- Lower deck of a folding quadcopter frame. It joins four arm hinges, two legs, the camera bars' hangers and a power board.
- Datum: plate centre, x towards the legs. All screws are M2.5.
- Hinges on the four 45° diagonals: screws 66.5 and 86.5 mm from the centre, 10 mm either side of the diagonal.
- Legs: screws at x ±46 and ±74, y ±15.
- Hangers: screws at x ±24 and ±36, y ±45.
- Board: screws at x ±22.5, y ±22.5.
- Fingers must reach latch knobs centred 94 mm out along each diagonal.
- Touchdown: 44 N up on each leg's skid, 77 mm outboard of where the leg meets the plate (x ±58), and up to 124 mm to one side along y. Each hinge also pulls about 100 N in the plate's plane.
- Outdoor use, low mass. 500 a year.

Each leg puts 44 N × 77 mm = 3.4 N m into this plate as bending, so stiffness for its mass decides the material. 7075-T6 sheet at 1.2 mm is over four times as stiff in bending as 1.5 mm phenolic laminate: (72/8) × (1.2/1.5)³ = 4.6.

The part is flat with many openings, so one laser cut makes outline, windows and holes. Tumbling takes off the burr, and anodising protects it outdoors.

The outline is 156 mm square with its corners cut square to the diagonals at 91 mm. That leaves 3.1 mm of metal outside the outer hinge holes and keeps the edge short of the knobs' centres. All screw holes are 2.8 mm.

Windows between the screw groups save mass. They leave ribs round the centre and an unbroken band round each leg's four screws. Stress is estimated at 174 MPa, a third of yield, in an even landing; a one-ended landing is to be tested.

The part in CadQuery (millimetres):

```python
"""Bottom plate."""

import cadquery as cq

ARMS = 4
CLEAR_D = 2.8
BOTTOM_T = 1.2
PLATE_W = 156
PLATE_CORNER = 91
PLATE_CORNER_R = 8
SLOT_W, WINDOW_R, SPARE_HOLE_D = 3, 1.2, 3
LONG_SLOT_AT, LONG_SLOT_L = 58, 64
EDGE_SLOT_AT, EDGE_SLOT_L, EDGE_SLOT_PITCH = 68.5, 35, 41
SPRING_WINDOW_AT, SPRING_WINDOW = 79, (8, 9)
HUB_HOLE_D, LEG_HOLE_D, BOTTOM_HOLE_AT = 12, 15, 34.5
SECTOR = [(11, 4, 1.2), (31, 4, 1.2), (29.5, 12, 12), (25.5, 18.5, 1.2)]
LEAD_WINDOW = [(-14, 38, 1.5), (0, 41, 40), (14, 38, 1.5), (14, 48, 1.5), (-14, 48, 1.5)]
NOSE_MARK = [(4, 48, 2), (0, 52, 1.2), (-4, 48, 2)]
RAY_WINDOW = [(42, -5.5, 1.2), (60, 0, 1.2), (42, 5.5, 1.2)]
SIDE_WINDOW = [(60, 23, 1.2), (71, 25, 1.2), (66, 38, 1.2)]
PIVOT_AT = 105.5
CHEEK_PITCH = 20
CHEEK_SCREWS = (-39, -19)
LEG_AT = 58
FLANGE_SHIFT = 2
FLANGE_SCREWS = (28, 30)
RAIL_PITCH = 60
HANGER_SCREW_PITCH = 12
HANGER_PITCH = 90
BOARD_SCREWS = 45
SIDES = (1, -1)


def outline(corners):
    """A plate-thick prism through corners (x, y, radius)."""
    body = cq.Workplane("XY").polyline([c[:2] for c in corners]).close().extrude(BOTTOM_T)
    for x, y, radius in corners:
        if radius:
            corner = cq.selectors.NearestToPointSelector((x, y, BOTTOM_T / 2))
            body = body.edges(corner).fillet(radius)
    return body


def flipped(corners):
    """The corners mirrored in the x axis, in reverse order."""
    return [(x, -y, radius) for x, y, radius in corners[::-1]]


def cut_around(body, tool, count, start_angle=0):
    """Cut count copies of the tool, evenly turned about the z axis."""
    for i in range(count):
        body = body.cut(tool.rotate((0, 0, 0), (0, 0, 1), start_angle + i * 360 / count))
    return body


def plate_blank():
    """The outline, two long slots, and the screw holes and small window at each of the four hinges."""
    diamond = (
        cq.Workplane("XY")
        .rect(2 * PLATE_CORNER, 2 * PLATE_CORNER)
        .extrude(BOTTOM_T)
        .rotate((0, 0, 0), (0, 0, 1), 45)
    )
    blank = (
        cq.Workplane("XY")
        .rect(PLATE_W, PLATE_W)
        .extrude(BOTTOM_T)
        .intersect(diamond)
        .edges("|Z")
        .fillet(PLATE_CORNER_R)
        .faces(">Z")
        .workplane(origin=(0, 0, 0))
        .pushPoints([(0, side * LONG_SLOT_AT) for side in SIDES])
        .slot2D(LONG_SLOT_L, SLOT_W)
        .cutThruAll()
    )
    spring_window = (
        cq.Workplane("XY")
        .center(SPRING_WINDOW_AT, 0)
        .rect(*SPRING_WINDOW)
        .extrude(BOTTOM_T)
        .edges("|Z")
        .fillet(WINDOW_R)
    )
    cheek_screws = (
        cq.Workplane("XY")
        .pushPoints([(PIVOT_AT + x, side * CHEEK_PITCH / 2) for x in CHEEK_SCREWS for side in SIDES])
        .circle(CLEAR_D / 2)
        .extrude(BOTTOM_T)
    )
    blank = cut_around(blank, spring_window, ARMS, start_angle=45)
    return cut_around(blank, cheek_screws, ARMS, start_angle=45)


plate = plate_blank()
for lead_window in (LEAD_WINDOW, flipped(LEAD_WINDOW[:4] + NOSE_MARK + LEAD_WINDOW[4:])):
    plate = plate.cut(outline(lead_window))
for sector in (SECTOR, flipped(SECTOR)):
    plate = cut_around(plate, outline(sector), ARMS)
plate = cut_around(plate, outline(RAY_WINDOW), ARMS, start_angle=45)
for side_window in (SIDE_WINDOW, flipped(SIDE_WINDOW)):
    plate = cut_around(plate, outline(side_window), 2)

flange_screws = [
    (side * (LEG_AT + FLANGE_SHIFT + i * FLANGE_SCREWS[0] / 2), j * FLANGE_SCREWS[1] / 2)
    for side in SIDES
    for i in SIDES
    for j in SIDES
]
hanger_screws = [
    (i * RAIL_PITCH / 2 + k * HANGER_SCREW_PITCH / 2, j * HANGER_PITCH / 2)
    for i in SIDES
    for j in SIDES
    for k in SIDES
]

result = (
    plate.faces(">Z")
    .workplane(origin=(0, 0, 0))
    .tag("top")
    .hole(HUB_HOLE_D)
    .workplaneFromTagged("top")
    .rarray(EDGE_SLOT_PITCH, 2 * EDGE_SLOT_AT, 2, 2)
    .slot2D(EDGE_SLOT_L, SLOT_W)
    .cutThruAll()
    .workplaneFromTagged("top")
    .pushPoints([(0, side * BOTTOM_HOLE_AT) for side in SIDES])
    .hole(SPARE_HOLE_D)
    .workplaneFromTagged("top")
    .pushPoints([(side * LEG_AT, 0) for side in SIDES])
    .hole(LEG_HOLE_D)
    .workplaneFromTagged("top")
    .pushPoints(flange_screws + hanger_screws)
    .hole(CLEAR_D)
    .workplaneFromTagged("top")
    .rarray(BOARD_SCREWS, BOARD_SCREWS, 2, 2)
    .hole(CLEAR_D)
)
```
